- Braces an upright plate on a sliding carriage. The upright is 13 mm thick and 165 mm high, and carries a heavy rotary table on its front.
- Datum: the inside corner where the upright's back meets the carriage plate.
- Carriage plate: M5 screws from below at 15 and 37 mm behind the upright, reaching 11.5 mm in.
- Upright: M5 screws from the front at 45 and 110 mm height, reaching 8.5 mm in.
- Load: the table tips forward with 52 N m. The chuck on it is keyed from the side, which can add 79 N m. Two braces 96 mm apart share both.
- Room: a steel stop begins 59 mm behind the upright. A 44.5 mm bore in the upright, midway between the braces, stays clear.
- The upright must stand square. 24 a year.

Squareness decides the process: both mounting edges are milled in one set-up from 6061 plate, so the right angle comes from the machine and not from a weld.

- The foot is 58 mm long, leaving 1 mm to the steel stop. The table tips about the upright's front edge, so the rear screw works 50 mm from it. With the key's torque added, each brace takes (52 + 79) / 2 = 65.5 N m, and the screw pulls 65 500 × 50 / (50² + 28²) = 1000 N, little for an M5.
- The back edge is 148 mm high, enough to hold the upright at 110 mm with metal above the screw.
- The outer edge slopes from a 14 mm toe to an 11 mm head, removing metal where the bending is small.
- Thickness is 12 mm, which leaves 3.5 mm either side of the M5 threads.

The threads are blind, 13 mm deep in the foot and 11 mm in the back. The piece is anodised.

CAD program (build123d, mm):

```python
"""Gusset."""

from typing import NamedTuple
from build123d import *

PITCH = {2: 0.4, 3: 0.5, 4: 0.7, 5: 0.8, 6: 1, 8: 1.25, 12: 1.75}  # ISO 261, coarse
GUSSET_FOOT = 58
GUSSET_H = 148
GUSSET_HEAD = 11
GUSSET_TOE = 14
GUSSET_T = 12
GUSSET_FOOT_SCREWS, GUSSET_BACK_SCREWS = (15, 37), (45, 110)
FACES = {"+X": (1, 0, 0), "-X": (-1, 0, 0), "+Y": (0, 1, 0), "-Y": (0, -1, 0), "+Z": (0, 0, 1), "-Z": (0, 0, -1)}


class Holes(NamedTuple):
    """Like holes that enter one side of a piece; at lists their mouths."""
    name: str
    face: str
    at: list
    d: float
    depth: float
    kind: str = "drill"  # or tap, ream, flat
    blind: bool = False
    bore: tuple = (0, 0)  # counterbore: diameter, depth
    sink: float = 0  # countersink diameter
    pitch: float = 0


def tapped(name, face, at, m, depth, blind=False, pitch=0, bore=(0, 0)):
    return Holes(name, face, at, m, depth, "tap", blind, bore, pitch=pitch or PITCH[m])


GUSSET_HOLES = [
    tapped("carriage", "-Y", [(x, 0, 0) for x in GUSSET_FOOT_SCREWS], 5, 13, True),
    tapped("upright", "-X", [(0, y, 0) for y in GUSSET_BACK_SCREWS], 5, 11, True)]


def drill(sets):
    for h in sets:
        with Locations(*[Plane(p, z_dir=FACES[h.face]) for p in h.at]):
            if h.bore[0]:
                CounterBoreHole(h.d / 2, h.bore[0] / 2, h.bore[1], h.depth)
            elif h.sink:
                CounterSinkHole(h.d / 2, h.sink / 2, h.depth, 90)
            else:
                Hole(h.d / 2, h.depth)
            if h.kind == "tap" and h.blind:  # the core hole runs three pitches on
                Hole((h.d - h.pitch) / 2, h.depth + 3 * h.pitch)


GUSSET_OUTLINE = [(0, 0), (GUSSET_FOOT, 0), (GUSSET_FOOT, GUSSET_TOE), (GUSSET_HEAD, GUSSET_H), (0, GUSSET_H)]

with BuildPart() as gusset:
    with BuildSketch():
        Polygon(*GUSSET_OUTLINE, align=None)
    extrude(amount=GUSSET_T / 2, both=True)
    drill(GUSSET_HOLES)

result = gusset.part
```
